Gas leaves a vacuum chamber of 304 stainless steel through a 24 mm hole in its floor. Below the hole, a socket 28.1 mm wide and 8 mm deep opens in the chamber's underside. From it this part leads down to a KF25 joint to ISO 2861, whose face lies 59.5 mm under the chamber; that joint is 40 mm across, with a centring recess of 26.2 mm, and is opened for cleaning. The pipework below hangs on it with up to 60 N. Precursor vapour passes at 150 °C, and the line must hold a vacuum of 0.67 Pa. Yearly quantity: 30.

The part must weld to the chamber without leaks and offer a flange that survives repeated clamping. It is made of 304 like the chamber, so the weld joins equal metals that grow alike when hot.

It is one piece turned from hollow bar, 67.5 mm long: 59.5 mm below the chamber and 8 mm in the socket. A tube with a separate flange would add a second vacuum weld. The tube is 28 mm outside, which leaves 0.1 mm in the socket, and 24 mm inside, so the bore runs on from the chamber without a step. Under 60 N its 163 mm² section is stressed to 0.4 MPa.

The flange follows the standard: 40 mm across, a recess 26.2 mm wide and 2.5 mm deep, a 3 mm rim and a back sloped by 15° for the clamp.

CAD program (OpenSCAD, mm):

```openscad
// Outlet port. The flange's face lies on z = 0, and the tube rises to the chamber, whose underside is at z = 59.5.

$fn = 96;

TUBE = 40;
BASE_Z = 90;
SILL_Z = BASE_Z + TUBE;
RIM_Z = 908;
BODY_H = 52;
PORT_SOCKET = 8;
KF = [40, 26.2, 28, 24];  // flange, recess, tube, bore
KF_RIM = 3;
KF_RECESS = 2.5;
KF_TAPER = 15;
KF_GAP = 3.9;
TRAP_CAP_L = 30;
TRAP_L = 130;
CROSS_L = 100;
ANGLE_L = 50;
PUMP_H = 272;
MOUNT_H = 15;
PUMP_TOP = SILL_Z + MOUNT_H + PUMP_H;
STOP_Z = PUMP_TOP + KF_GAP + ANGLE_L;
CROSS_Z = STOP_Z + ANGLE_L + KF_GAP + CROSS_L / 2;
TRAP_Z = CROSS_Z + CROSS_L / 2 + KF_GAP + TRAP_L;
PORT_Z = TRAP_Z + TRAP_CAP_L + 2 * KF_GAP;
PORT_L = RIM_Z - BODY_H + PORT_SOCKET - PORT_Z;

// A profile of [diameter, z], revolved about z.
module turned(profile) {
    rotate_extrude()
        polygon([for (p = profile) [p[0] / 2, p[1]]]);
}

// The profile of a small flange, from its bore over the face to its tube.
function kf_end(size) =
    let (
        outer = size[0],
        recess = size[1],
        tube = size[2],
        bore = size[3],
        back = KF_RIM + (outer - tube) / 2 * tan(KF_TAPER)
    )
    [
        [bore, KF_RECESS],
        [recess, KF_RECESS],
        [recess, 0],
        [outer, 0],
        [outer, KF_RIM],
        [tube, back]
    ];

module kf_stub(size, length) {
    turned(concat(kf_end(size), [[size[2], length], [size[3], length]]));
}

kf_stub(KF, PORT_L);
```
